Design the stop that holds the spring of a small slip clutch. Everything turns together on one steel axle at up to 2,400 rpm.

Datum is the spring's upper end, z up. The spring is 8 mm outside and 7 inside and presses up with 2.5 N; its length sets the slipping torque, so your position must repeat without adjustment. The axle is 2.96 mm and knurled above z −2.5, where it steps out to a 4 mm shoulder. A bronze bush's flange faces you at z 2.2 and takes the thrust. All this sits in a bore 11.7 mm across. Greased, indoor, 400,000 a year, assembled with a hand press.

Position is the whole job: if the stop sits 1 mm off, the clutch slips at another torque. So it is pressed down until it meets the axle's shoulder, and nobody measures anything.

A hub 6 mm across and 2.5 mm long reaches down to that shoulder. It goes inside the spring with 0.5 mm to spare all round and keeps it central. Above it a 10 mm flange, 2 mm thick, covers the spring's end and clears the bore. Its top stands 0.2 mm under the bush, so the axle isn't clamped.

The bore is 2.91 mm, 0.05 under the axle, and parallel, with a lead-in for the press. Acetal is springy enough for that fit and slides well on bronze, so no washer is needed. The shape has no undercuts and drops out of a plain two-part mould.

The part in build123d (millimetres):

```python
"""Clutch collar."""

import math
from build123d import *

DRAFT = 1.0
AXLE = 3


def lean(height, draft=DRAFT):
    return abs(height) * math.tan(math.radians(draft))


def cut(*tools):
    add(list(tools), mode=Mode.SUBTRACT)


def turned(points, at=(0, 0), plane=Plane.XY, arc=360):
    """A solid of revolution standing on the plane, from (radius, height) corners; "arc" before a point bends the side through it."""
    points = [*points, points[0]]
    with BuildSketch(Plane.XZ, mode=Mode.PRIVATE) as profile:
        with BuildLine():
            for k, p in enumerate(points[1:], 1):
                if p == "arc":
                    ThreePointArc(points[k - 1], points[k + 1], points[k + 2])
                elif "arc" not in points[max(k - 2, 0):k]:
                    Line(points[k - 1], p)
        make_face()
    return revolve(profile.sketch, Axis.Z, arc, mode=Mode.PRIVATE).solid().moved(plane.location * Location((*at, 0)))


def post(at, d, z0, z1, draft=DRAFT, plane=Plane.XY):
    """A round post or hole, d across at z0, that tapers toward z1."""
    base = Plane((*at, z0), x_dir=(1, 0, 0), z_dir=(0, 0, z1 - z0))
    solid = Solid.make_cone(d / 2, d / 2 - lean(z1 - z0, draft), abs(z1 - z0), base) if draft else Solid.make_cylinder(d / 2, abs(z1 - z0), base)
    return solid.moved(plane.location)


def socket(at, d, z0, z1, plane=Plane.XY, grip=None):
    """A blind hole for a pin, with a lead-in at its mouth z0; a deep one is parallel only at its floor."""
    way, spare = math.copysign(1, z1 - z0), max(abs(z1 - z0) - (grip or 25 / d), 0)
    r, neck = d / 2 + lean(spare, 0.7), [(d / 2, z0 + way * (spare + 0.4))] * (spare > 0)
    return turned([(0, z0 - way * 0.3), (r + 0.3, z0 - way * 0.3), (r + 0.3, z0), (r, z0 + way * 0.4), *neck, (d / 2, z1), (0, z1)], at, plane)


CLUTCH_AXLE_D = AXLE - 0.04
COLLAR_HUB = 2.5

with BuildPart() as collar:
    add([post((0, 0), 10, 0, 2), post((0, 0), 6, 0, -COLLAR_HUB)])
    cut(socket((0, 0), CLUTCH_AXLE_D - 0.05, -COLLAR_HUB, 3))

result = collar.part
```
